This floor closes a gimbal's electronics housing from below and carries its power board and battery. Seen from the motor's axis, the housing's rim is a 120 mm square with 13 mm corners and, at the back, a hood 100.6 mm wide. M3 threads in the rim stand at ±52, ±52 mm. The motor, 82 mm across, passes through. The battery, 96 x 47 mm and 430 g, stands on the floor directly behind the square; a strap holds it. The board's underside lies 4.5 mm above the rim, with screw holes at (39.5, 53), (38, 27), (-39.5, 53) and (-52.5, 14), y toward the battery. A plug of 12.4 x 5.8 mm hangs 9.8 mm below it at (49.5, 15.5). In the housing's back wall, a gate 16.2 mm wide, 26 mm left of the middle, is open below the battery's connector, whose underside is 6.1 mm above the rim. The floor comes off for fuses and plugs. 150 a year.

I make it one flat plate, 2 mm thick, with the housing's outline and a tongue that runs 47 mm out under the battery. Even without the strap, the battery's weight gives only 4.2 N × 23.5 mm / 67 mm³ = 1.5 MPa at the tongue's root.

The board stands on four bosses, 4.5 mm high and 5.5 mm across, with 1.7 mm holes for tapping screws that stop 1 mm short of the outside. So board and floor come down together. A small wall, 15.6 mm wide and 5.8 mm high, rises into the gate and closes it to 0.3 mm under the connector, against dust.

The motor's opening is 82.6 mm. A window of 13.4 x 13.8 mm lets the hanging plug through, with room to pull it from outside. The lower edge is rounded by 1.2 mm. Sintered PA12 gives bosses and plate in one piece without a mould.

CAD program (FreeCAD, mm):

```python
"""Battery tray. The motor's axis is z; the housing's rim, against which the plate's top lies, is at z = -45."""

import FreeCAD as App
import Part
from FreeCAD import Vector

SIDES = (-1, 1)
UNC = 9.525  # 3/8-16 UNC tripod thread, ISO 1222
CLEARANCE = {2: 2.4, 3: 3.4, 4: 4.5, 5: 5.5, UNC: 10}


def corners(x, y):
    return [(a * x, b * y) for a in SIDES for b in SIDES]


BOARD_T = 1.6
LARGE = {"stator": 70, "gap": 51, "bore": 40, "housing": 82}
SHROUD, SHROUD_CORNER, SHROUD_Z, SHROUD_WALL = 120, 13, (-45, 3), 2
TRAY_SCREWS = corners(52, 52)
PACK = (96, 47, 46)
PACK_PLAY = 0.3
HOOD_W = PACK[0] + 2 * (PACK_PLAY + SHROUD_WALL)
POWER_BOARD_Z = -40.5
POWER_SCREWS = [(39.5, 53), (38, 27), (-39.5, 53), (-52.5, 14)]
PACK_PLUG = (15.6, 18.5, 8.4)
PACK_PLUG_X = -26
POWER_PLUGS = {"bus": (46, 36), "camera": (49.5, 25), "switch": (-49, 24), "link": (49.5, 15.5)}  # the link's hangs under the board
LINK_PLUG = (12.4, 5.8, 9.8)


def panel(length, width, corner, start, end, at=(0, 0)):
    box = Part.makeBox(length, width, end - start, Vector(at[0] - length / 2, at[1] - width / 2, start))
    if corner:
        upright = [e for e in box.Edges if e.BoundBox.ZLength > (end - start) / 2]
        box = box.makeFillet(corner, upright)
    return box


def discs(d, start, end, places=((0, 0),)):
    return [Part.makeCylinder(d / 2, end - start, Vector(x, y, start)) for x, y in places]


def shroud_plate(reach, start, end):
    """The square, and what reaches out behind it for the pack."""
    square = panel(SHROUD, SHROUD, SHROUD_CORNER, start, end)
    length = SHROUD / 2 + reach
    hood = panel(HOOD_W, length, 4, start, end, (0, length / 2))
    return square.fuse(hood).removeSplitter()


top = SHROUD_Z[0]
bottom = top - SHROUD_WALL

tray = shroud_plate(PACK[1], bottom, top)
tray = tray.makeFillet(1.2, [e for e in tray.Edges if abs(e.CenterOfMass.z - bottom) < 0.001])

plug_gate = panel(PACK_PLUG[0], SHROUD_WALL, 0, top, POWER_BOARD_Z + BOARD_T - PACK_PLAY,
                  (PACK_PLUG_X, (SHROUD - SHROUD_WALL) / 2))
posts = discs(5.5, top, POWER_BOARD_Z, POWER_SCREWS)
tray = tray.fuse([plug_gate] + posts).removeSplitter()

pockets = discs(1.7, POWER_BOARD_Z - 5.5, POWER_BOARD_Z, POWER_SCREWS)
pockets.append(panel(LINK_PLUG[0] + 1, LINK_PLUG[1] + 8, 1, bottom, top, POWER_PLUGS["link"]))
pockets += discs(LARGE["housing"] + 0.6, bottom, top)
pockets += discs(CLEARANCE[3], bottom, top, TRAY_SCREWS)
tray = tray.cut(pockets).removeSplitter()

result = tray
Part.show(result)
```
